The arm's turret needs a hub that carries its drive gear and lets it slip at 190 N·m, so that a shot or a knock can't break the gearbox. One per robot, 100 a year.

Heights run down from the lower face of the turret bearing's inner ring. That ring has a 55 mm bore, is 15 thick and has eight M5 threads on a 65 mm circle, the first at 0°. The bearing sits over a 92 mm hole in the deck, whose underside is at 9.7. Below the deck come a friction ring (100 x 80 x 1.5), the gear (80 bore, 20 wide), a second such ring, and a pressure plate whose upper face is at 38.5 when new. The plate is pressed up with 6.1 kN by sprung M6 screws at six places on the 65 mm circle, and is keyed by 6 mm dowels at the other two, 22.5° and 202.5°. The rings may wear by 0.7 in all. A cable bundle needs a 46 mm way through the middle.

The hub is a stepped round body, so I turn it from quenched and tempered 42CrMo4, then drill it on the mill. A 54.96 mm spigot, 6 long, centres it in the bearing.

A 78 mm boss passes through the deck to a 100 mm flange that backs the upper friction ring. The flange starts at 10.5, which leaves 0.8 mm under the deck. It is 5 thick: 6.1 kN acting 6 mm outside the boss bends it with about 36 MPa.

Below it, a 79.9 mm barrel carries gear and rings. It ends at 37.8, 0.7 short of the new pressure plate, so the plate can follow the wear.

Eight M5 screws sit in deep counterbores that leave a 23 mm grip. Between them, on the same circle, lie six M6 threads and two reamed dowel holes. Half the slip torque passes through the dowels: 95 N·m/(2 × 32.5 mm) = 1.46 kN each, or 52 MPa in shear.

CAD program (build123d, mm):

```python
"""Clutch hub. z = 0 lies on the lower face of the bearing's inner ring and z points up, so the brief's heights are negative here.
The turret gear runs on the hub between two friction rings."""

import math
from collections import namedtuple
from build123d import *

LEAD_IN = 0.5
TIGHT = 0.03
SLIP = 0.04
PITCH = {3: 0.5, 4: 0.7, 5: 0.8, 6: 1, 6.35: 0.706, 8: 1.25, 10: 1.5, 12: 1.75, 16: 1.5, 22: 1.5, 32: 1.5}
CLEAR = {3: 3.4, 4: 4.5, 5: 5.5, 6: 6.6, 8: 9, 10: 11}
SPOTFACE = {3: 6.5, 4: 7.6, 5: 9.5, 6: 11, 8: 14.5, 10: 17.5}
PEG = 6
Crossed = namedtuple("Crossed", "bore outside width rollers inner_pcd outer_pcd screws boss")
SMALL_RING = Crossed(55, 120, 15, 85, 65, 105, 8, 78)
RING_GRIP = 23
TURRET_GEAR_W = 20
TURRET_BORE = 46
TURRET_BOSS = 10.5
LINING, CLUTCH_FLANGE, CLUTCH_WEAR = (100, 80, 1.5), 5, 0.7  # outside, bore and thickness of a friction ring
PIVOT_SPIGOT = 6
HIGH = (Align.CENTER, Align.CENTER, Align.MAX)
CUT, FLIP, MIDDLE = Mode.SUBTRACT, Rot(180, 0, 0), [(0, 0)]


def polar(r, angle, centre=(0, 0)):
    return centre[0] + r * math.cos(math.radians(angle)), centre[1] + r * math.sin(math.radians(angle))


def ring(pcd, count, start=0, centre=(0, 0)):
    return [polar(pcd / 2, start + 360 * k / count, centre) for k in range(count)]


def under(z, points=MIDDLE):
    return [Pos(x, y, z) * FLIP for x, y in points]


def holes(d, places, depth):
    with Locations(*places):
        Cylinder(d / 2, depth, align=HIGH, mode=CUT)


def tapped(m, places, depth):
    """Blind threads, drilled three pitches deeper."""
    holes(m, places, depth)
    holes(round(m - PITCH[m] + 0.01, 1), places, depth + 3 * PITCH[m])


def counterbored(m, places, depth, sink):
    holes(CLEAR[m], places, depth)
    holes(SPOTFACE[m], places, sink)


def outline(points, radius=0):
    """A polygon whose corners are (x, y) with the common radius, or (x, y, radius)."""
    with BuildSketch() as shape:
        Polygon(*[p[:2] for p in points], align=None)
        for x, y, r in [(*p, radius)[:3] for p in points]:
            if r:
                fillet(shape.vertices().sort_by_distance((x, y, 0))[0], r)
    return shape.sketch


def turned(outside, bore=(), start=0, edge=LEAD_IN, at=Location()):
    """A stepped round body about z. Steps are (diameter, z where it ends); outer corners get a lead-in."""
    def stairs(steps):
        return [(d / 2, z) for (d, end), begin in zip(steps, [start, *(s[1] for s in steps)]) for z in (begin, end)]
    points = [Vector(p) for p in stairs(outside) + stairs(bore or [(0, outside[-1][1])])[::-1]]
    section = []
    for before, p, after in zip(points[-1:] + points, points, points[1:] + points[:1]):
        a, b = p - before, after - p
        drilled = (a + b).Y < 0 and p.X < 13 and start < p.Y < outside[-1][1]
        if edge and p.X and not drilled and a.cross(b).Z > 0 and min(a.length, b.length) > 4 * edge:
            section += [p - a.normalized() * edge, p + b.normalized() * edge]
        else:
            section.append(p)
    spun([(p.X, p.Y) for p in section], at)


def spun(points, at=Location(), mode=Mode.ADD):
    revolve(at * (Plane.XZ * outline(points)), Axis.Z.located(at), mode=mode)


GEAR_DROP = TURRET_BOSS + CLUTCH_FLANGE + LINING[2]  # below the bearing
CLUTCH_DROP = GEAR_DROP + TURRET_GEAR_W + LINING[2]
CLUTCH_PEGS = ring(SMALL_RING.inner_pcd, 2, 22.5)
CLUTCH_SCREWS = [spot for k, spot in enumerate(ring(SMALL_RING.inner_pcd, 8, 22.5)) if k % 4]

end = CLUTCH_WEAR - CLUTCH_DROP
with BuildPart() as hub:
    turned([(LINING[1] - 0.1, -TURRET_BOSS - CLUTCH_FLANGE), (LINING[0], -TURRET_BOSS), (SMALL_RING.boss, 0), (SMALL_RING.bore - SLIP, PIVOT_SPIGOT)],
           [(TURRET_BORE, PIVOT_SPIGOT)], start=end)
    counterbored(5, under(end, ring(SMALL_RING.inner_pcd, SMALL_RING.screws)), -end, -end - RING_GRIP)
    tapped(6, under(end, CLUTCH_SCREWS), 13)
    holes(PEG - TIGHT, under(end, CLUTCH_PEGS), -end)

result = hub.part
```
